A small stepper motor hangs from this part inside an actuator's housing, and moving it sets the tension of a toothed belt. With the motor's axis as datum, the driven shaft lies at (6, 34.5) mm. The motor has a 22 mm pilot, 2 mm high, and four M2.5 threads on a 23 mm square. The housing offers a recess 2.5 mm deep and 32.5 wide in the first direction, which reaches from -16 to 24.3 in the second, with corners of 3 mm radius and M3 threads at (-10, 19.3) and (4.5, 20.3). The motor must move 1.5 mm toward the driven shaft to slacken the belt, and 0.7 mm away. Tension is set by pulling with a force gauge at 20 N. The motor's torque is up to 0.19 N m. The volume is 3,000 a year.

Everything here is a flat outline with holes, so I laser-cut it from 2 mm DC01 steel and zinc plate it. Two millimetres matches the height of the motor's pilot, which centres in a 22.3 mm hole.

The plate is 32 mm wide in the 32.5 mm recess, so the recess guides it as it slides and keeps the motor from twisting. It is 38 mm long, which leaves the 1.5 and 0.7 mm of movement.

The two M3 screws stand in slots 3.4 mm wide, open at the plate's edge. They can stay loosely in the housing while the plate moves, and they lock it by clamping.

For the force gauge there is a 2 mm hole, 13.9 mm from the axis on the line to the driven shaft. A pull there acts along the belt and doesn't skew the plate.

The model, in FreeCAD:

```python
"""Motor plate."""

import math
import FreeCAD as App
import Part
from FreeCAD import Vector

CLEARANCE = {2: 2.2, 2.5: 2.9, 3: 3.4, 4: 4.5, 5: 5.5}
BODY_H = 37
ROD_AXIS = (24.5, 59.5)
PULLEY_DISTANCE = 35
MOTOR_AXIS = (BODY_H / 2, ROD_AXIS[1] - math.sqrt(PULLEY_DISTANCE**2 - (ROD_AXIS[0] - BODY_H / 2) ** 2))
BELT_ANGLE = math.degrees(math.atan2(ROD_AXIS[1] - MOTOR_AXIS[1], ROD_AXIS[0] - MOTOR_AXIS[0]))
MOTOR_HOLES = 23
MOTOR_PILOT = 22
PLATE_T, PLATE_H, PLATE_FROM, PLATE_TO, PLATE_R, PLATE_BORE = 2, 32, 9.7, 47.7, 3, MOTOR_PILOT + 0.3
PLATE_SLIDE = 1.5
TENSION_SCREWS_AT = [(8.5, 44.3), (23, 45.3)]  # one beside the belt, one between its spans
HOOK_D, HOOK_AT = 2, 13.9  # a force gauge's pin draws the plate out with 20 N while the screws are tightened


def rounded(outline):
    """A face through square corners (x, y, radius)."""
    points = [Vector(x, y, 0) for x, y, _ in outline]
    arcs, ends = [], []
    for i, (_, _, radius) in enumerate(outline):
        corner = points[i]
        if not radius:
            ends.append((corner, corner))
            arcs.append(None)
            continue
        back = (points[i - 1] - corner).normalize()
        ahead = (points[(i + 1) % len(points)] - corner).normalize()
        start, end = corner + back * radius, corner + ahead * radius
        middle = corner + (back + ahead) * (radius * (1 - math.sqrt(0.5)))
        ends.append((start, end))
        arcs.append(Part.Arc(start, middle, end).toShape())
    edges = []
    for i, arc in enumerate(arcs):
        edges.append(Part.LineSegment(ends[i - 1][1], ends[i][0]).toShape())
        if arc:
            edges.append(arc)
    return Part.Face(Part.Wire(edges))


def motor_holes():
    return [(a * MOTOR_HOLES / 2, b * MOTOR_HOLES / 2) for a in (-1, 1) for b in (-1, 1)]


def motor_plate_outline():
    """From the motor's axis, with an open slot for each tension screw."""
    low, high, half = PLATE_FROM - MOTOR_AXIS[1], PLATE_TO - MOTOR_AXIS[1], CLEARANCE[3] / 2
    slots = []
    for x, y in TENSION_SCREWS_AT[::-1]:
        x, end = x - MOTOR_AXIS[0], y - MOTOR_AXIS[1] - PLATE_SLIDE - half
        slots += [(x + half, high, 0), (x + half, end, half - 0.1), (x - half, end, half - 0.1), (x - half, high, 0)]
    return [(-PLATE_H / 2, low, PLATE_R), (PLATE_H / 2, low, PLATE_R), (PLATE_H / 2, high, PLATE_R), *slots, (-PLATE_H / 2, high, PLATE_R)]


def hook_hole():
    """On the line of the belt's pull."""
    return (HOOK_AT * math.cos(math.radians(BELT_ANGLE)), HOOK_AT * math.sin(math.radians(BELT_ANGLE)))


plate = rounded(motor_plate_outline()).extrude(Vector(0, 0, PLATE_T))
holes = [Part.makeCylinder(PLATE_BORE / 2, PLATE_T)]
holes += [Part.makeCylinder(CLEARANCE[2.5] / 2, PLATE_T, Vector(x, y, 0)) for x, y in motor_holes()]
holes.append(Part.makeCylinder(HOOK_D / 2, PLATE_T, Vector(*hook_hole(), 0)))

result = plate.cut(holes)
Part.show(result)
```
